- Passes a small motor's torque to the first wheel of a servo's gear train.
- Datum: the motor's front face, heights along its shaft.
- Shaft: plain steel, Ø1.0, ends at 3.5 mm. The motor's boss takes up the first 1.0 mm.
- Wheel: acetal, 47 teeth, module 0.3, 20° pressure angle, profile shift −0.35 module, at 8.25 mm centres. Its face spans 2.1 to 3.0 mm.
- Room: a fixed hood, Ø3.7 inside, with its ceiling at 3.9 mm.
- Load: 2.6 mN m at stall, both ways; up to 10,700 rpm; greased.
- It must not slip on the shaft in the servo's life, from −10 to 50 °C.
- 100,000 a year.

The centre distance fixes the tooth count: 2 x 8.25 / 0.3 − 47 = 8. Eight teeth would be badly undercut, so they are shifted outward by 0.35 module, which matches the wheel. The tips reach 3.2 mm and clear the hood.

The tooth force is small, 2.6 / 1.2 = 2.2 N. The grip on the shaft is the harder demand. Only 0.44 mm is left between bore and tooth root, and plastic that thin would creep and slip. I use free-cutting brass, turned and drilled from rod, with a 0.985 mm bore that presses onto the shaft. Hobbing on that bore keeps the teeth true to it.

The pinion is 2.0 mm long although the wheel needs only 0.9. The extra length adds grip, and it still stays between the motor's boss and the shaft's end. The teeth run right through, so the hob passes freely. A 0.15 mm chamfer breaks the tips at the outer end.

The part in CadQuery (millimetres):

```python
"""Motor pinion. Its inner end is on z = 0, 1.5 mm from the motor's front face; +z points to the shaft's end."""

import math
import cadquery as cq

MODULE, PINION, ANGLE, BACKLASH = 0.3, 8, 20, 0.06
SHIFT, ADDENDUM, ROOT_GAP = 0.35, 1.0, 0.25  # in modules
PINION_L, PINION_BORE, PINION_CHAMFER = 2.0, 0.985, 0.15


def polar(radius, angle):
    return radius * math.cos(angle), radius * math.sin(angle)


def gear_outline(teeth, shift, first_tooth):
    """Involute spur teeth with fully rounded roots; first_tooth is the direction of one tooth, in degrees."""
    pressure = math.radians(ANGLE)
    pitch = MODULE * teeth / 2
    base, tip, root = pitch * math.cos(pressure), pitch + MODULE * (ADDENDUM + shift), pitch - MODULE * (ADDENDUM + ROOT_GAP - shift)
    foot = root + 0.35 * MODULE
    start = max(base, foot)
    radii = [start + (tip - start) * (k / 4) ** 1.5 for k in range(5)]

    def half_angle(radius):
        roll = math.acos(min(base / radius, 1))
        thickness = math.pi / 2 + 2 * shift * math.tan(pressure) - BACKLASH / MODULE / 2
        return thickness / teeth + math.tan(pressure) - pressure - math.tan(roll) + roll

    step = 2 * math.pi / teeth
    outline = cq.Workplane("XY").moveTo(*polar(foot, math.radians(first_tooth) - half_angle(foot)))
    for tooth in range(teeth):
        middle = math.radians(first_tooth) + tooth * step
        rising = [polar(r, middle - half_angle(r)) for r in radii]
        falling = [polar(r, middle + half_angle(r)) for r in reversed(radii)]
        if start > foot:
            outline = outline.lineTo(*rising[0])
        outline = (
            outline.spline(rising[1:], includeCurrent=True)
            .lineTo(*falling[0])
            .spline(falling[1:], includeCurrent=True)
        )
        if start > foot:
            outline = outline.lineTo(*polar(foot, middle + half_angle(foot)))
        outline = outline.threePointArc(polar(root, middle + step / 2), polar(foot, middle + step - half_angle(foot)))
    return outline.close()


tip = MODULE * (PINION / 2 + ADDENDUM + SHIFT)
cone = (
    cq.Workplane("XZ")
    .polyline([(0, 0), (tip + PINION_L - PINION_CHAMFER, 0), (tip - PINION_CHAMFER, PINION_L), (0, PINION_L)])
    .close()
    .revolve(360, (0, 0), (0, 1))
)
bore = cq.Workplane("XY").circle(PINION_BORE / 2).extrude(PINION_L)
pinion = gear_outline(PINION, SHIFT, -90).extrude(PINION_L).intersect(cone).cut(bore)

result = pinion
```
